A thermostat's bulb has to touch the underside of a water bath to read its temperature. It rides in a drawer below, which slides out sideways for service. That brings the bulb right out from under the bath, and on the way back it must pass under the bath's bottom edge, which is rounded to 2.4 mm.

- The bulb sits in a steel pocket tube, 8 mm outside and 50 mm long, lying across the drawer's travel.
- The bath's underside is 28.8 mm above the upper side of the drawer's floor.
- From the tube's middle, the drawer's floor is free for 100 mm toward the drawer's front panel, and as far the other way.
- The tube must be pressed up with at least 2 N, and must give way by a millimetre or two for uneven sheet.
- The drawer's floor and the tube are both stainless.
- It is hot and damp, up to about 90 °C.
- 150 a year are needed.

A leaf does this in one piece: a foot on the drawer's floor, a slope, and a pad under the tube. I cut it from 0.8 mm stainless 304, 20 mm wide, and bend it twice. Foot and tube are welded on.

In its working position the pad's top is 20.8 mm above the floor, which leaves exactly the tube's 8 mm up to the bath. The foot is 16 mm long and the pad 18 mm. The slope between them covers 54 mm, so the leaf bends over about 64 mm.

Its stiffness is 3 × 193,000 × 0.85 / 64³ = 1.9 N/mm. Each millimetre that the free leaf stands higher therefore adds 1.9 N, and 2 mm gives 3.8 N. A leaf made to its working shape would only touch the bath, with 0 N. The program therefore draws it free, with the pad raised by 2 mm, so that its top stands 22.8 mm above the floor.

At 3 mm the stress is about 170 MPa, but 2 mm of give on top of those 2 mm makes 4 mm and about 226 MPa. That is over the yield of soft 304, about 210 MPa, so the strip must be cold-rolled 304 with a yield of at least 350 MPa. The foot is welded at its far end, to keep the bend hard.

The foot lies away from the front panel, so it leads when the drawer closes, and the tube follows. Standing 2 mm high, the tube meets the bath's edge at about 47° from upright, and the push draws it away from its foot and down. With the foot toward the front panel, the same push would press the tube back against its own foot. It would duck only if the friction stayed below about 0.35, and dry stainless on stainless can have more, so it could jam.

The part in FreeCAD (millimetres):

```python
"""Bulb spring. Presses the thermostat's bulb up against the bath's floor. Drawn free, not pressed.
The tube's middle is at x = 32, y = -300, the drawer floor's upper side at z = 55.2, and x runs toward the drawer's front panel."""

import math
import FreeCAD as App
import Part
from FreeCAD import Vector

SKIN = 1.2
PLATE = 8
BASE_Z = 26
DECK = BASE_Z + PLATE
BATH_FLOOR = 84
RUNNER = 20
DRAWER_FLOOR = DECK + RUNNER
BULB_AT = (32, -300)
BULB_POCKET = (8, 1, 50)
BULB_LEAF = 0.8
BULB_RISE = 2  # the free pad stands this much above its working position


def at_y(y, points):
    return [Vector(p[0], y, p[1]) for p in points]


def edges_at(shape, points):
    """The edges whose middles are at the points."""
    return [e for e in shape.Edges if any((e.CenterOfMass - p).Length < 1e-3 for p in points)]


(x, y), floor, seat = BULB_AT, DRAWER_FLOOR + SKIN, BATH_FLOOR - BULB_POCKET[0] - BULB_LEAF + BULB_RISE

# The foot lies away from the front panel, so that the bath's edge draws the tube down when the drawer closes
lower = [(x - 80, floor), (x - 64, floor), (x - 10, seat), (x + 8, seat)]
shift = BULB_LEAF * math.tan(math.atan2(seat - floor, 54) / 2)
upper = [(x - 80, floor + BULB_LEAF), (x - 64 - shift, floor + BULB_LEAF),
         (x - 10 - shift, seat + BULB_LEAF), (x + 8, seat + BULB_LEAF)]

corners = at_y(y - 10, lower + upper[::-1])
spring = Part.Face(Part.makePolygon(corners + corners[:1])).extrude(Vector(0, 20, 0))

# Folded sheet: the inside radius is the leaf's thickness, the outside radius twice that
spring = spring.makeFillet(BULB_LEAF, edges_at(spring, at_y(y, [upper[1], lower[2]])))
spring = spring.makeFillet(2 * BULB_LEAF, edges_at(spring, at_y(y, [lower[1], upper[2]])))

result = spring
Part.show(result)
```
